- Holds a servo motor below a hollow reducer, which it drives by a toothed belt inside a column.
- Datum: the reducer's axis.
- Brake: lies between this part and the reducer; six M8 screws on a 172 mm circle run through both into the reducer. Its hub, 104 mm across, turns through this part.
- Motor: axis 316 mm below the datum, on the brake's side; 95 mm pilot, four M8 threads on a 130 mm circle at 45°. It weighs 5.7 kg and gives 3.2 N m, or 5.3 N m at the drive's peak, to a pulley of 25.5 mm pitch radius.
- The belt runs on the far side and must be tensioned by moving the motor.
- Covers hang on four M4 standoffs, 72 mm to each side, 68 mm above and 190 mm below the datum.
- Room: the column is about 260 mm wide inside.
- 300 a year.

One flat piece can hold motor, brake and cover at their distances, so this is a 12 mm aluminium plate milled from tooling plate, which is already flat.

- It is 198 mm wide at the brake's axis and tapers to 146 mm at the motor's, following what each needs.
- A 110 mm bore clears the turning hub by 3 mm all round.
- The motor's four slots give 3 mm of travel each way to tension the belt. Its pilot sits in a 102 mm hole, which leaves 3.5 mm for that movement.
- Even at the drive's peak the belt pulls with only 5.3 / 0.0255 = 208 N beyond its pretension, so strength doesn't set the thickness.
- The covers' M4 threads go right through the plate.

CAD program (FreeCAD, mm):

```python
"""Pivot motor plate. The reducer's axis runs along x at z = 1070; z is up, and the brake's side faces +x."""

import math
import FreeCAD as App
import Part
from FreeCAD import Vector

X, Y, Z = Vector(1, 0, 0), Vector(0, 1, 0), Vector(0, 0, 1)


def polar(radius, degrees):
    return radius * math.cos(math.radians(degrees)), radius * math.sin(math.radians(degrees))


def circle(z, diameter, count, first=0):
    """Places (y, z) on a circle about the axis at height z."""
    points = [polar(diameter / 2, first + 360 * k / count) for k in range(count)]
    return [(u, z + v) for u, v in points]


def bore(places, diameter):
    """Cylinders that pass through the plate along x."""
    return [Part.makeCylinder(diameter / 2, BRAKE_X - MOTOR_PLATE_X + 2, Vector(MOTOR_PLATE_X - 1, y, z), X)
            for y, z in places]


def figure(corners):
    """A wire on the plate's -x side through convex corners (y, z, radius), counter-clockwise."""
    ends, edges = [], []
    for before, corner, after in zip(corners[-1:] + corners[:-1], corners, corners[1:] + corners[:1]):
        p = Vector(MOTOR_PLATE_X, corner[0], corner[1])
        a = (p - Vector(MOTOR_PLATE_X, before[0], before[1])).normalize()
        b = (Vector(MOTOR_PLATE_X, after[0], after[1]) - p).normalize()
        turn = a.getAngle(b)
        radius = corner[2]
        lead = radius * math.tan(turn / 2)
        inward = (b - a).normalize()
        ends.append((p - a * lead, p + inward * (radius / math.cos(turn / 2) - radius), p + b * lead))
    for (start, middle, end), following in zip(ends, ends[1:] + ends[:1]):
        edges.append(Part.Arc(start, middle, end).toShape())
        edges.append(Part.LineSegment(end, following[0]).toShape())
    return Part.Wire(edges)


def slotted(places, wide, play):
    """Slots that let a motor be pulled along z to tension its belt."""
    slots = []
    r = wide / 2
    for y, z in places:
        p = Vector(MOTOR_PLATE_X - 1, y, z)
        a, b = p - Y * r - Z * play, p + Y * r - Z * play
        c, d = p + Y * r + Z * play, p - Y * r + Z * play
        wire = Part.Wire([
            Part.Arc(a, p - Z * (play + r), b).toShape(),
            Part.LineSegment(b, c).toShape(),
            Part.Arc(c, p + Z * (play + r), d).toShape(),
            Part.LineSegment(d, a).toShape(),
        ])
        slots.append(Part.Face(wire).extrude(X * (BRAKE_X - MOTOR_PLATE_X + 2)))
    return slots


CLEARANCE = {8: 9}
ISO = 1070
BRAKE_X = -1450
MOTOR_PLATE_X = -1462
BRAKE_HUB_D = 104
PIVOT_SPAN = 316

BRAKE_BOLTS = circle(ISO, 172, 6)
PIVOT_MOTOR_BOLTS = circle(ISO - PIVOT_SPAN, 130, 4, 45)
HOOD_POSTS = [(y, z) for z in (880, ISO + 68) for y in (-72, 72)]


def make_pivot_motor_plate():
    outline = figure([(-64, ISO - PIVOT_SPAN - 64, 15), (64, ISO - PIVOT_SPAN - 64, 15), (88, 860, 40),
                      (104, ISO + 100, 50), (-104, ISO + 100, 50), (-88, 860, 40)])
    plate = Part.Face(outline).extrude(X * (BRAKE_X - MOTOR_PLATE_X))
    holes = bore([(0, ISO)], BRAKE_HUB_D + 6)
    holes += bore([(0, ISO - PIVOT_SPAN)], 102)
    holes += slotted(PIVOT_MOTOR_BOLTS, CLEARANCE[8], 3)
    holes += bore(BRAKE_BOLTS, CLEARANCE[8])
    holes += bore(HOOD_POSTS, 4)  # threads at their major diameter
    return plate.cut(holes)


result = make_pivot_motor_plate()
Part.show(result)
```
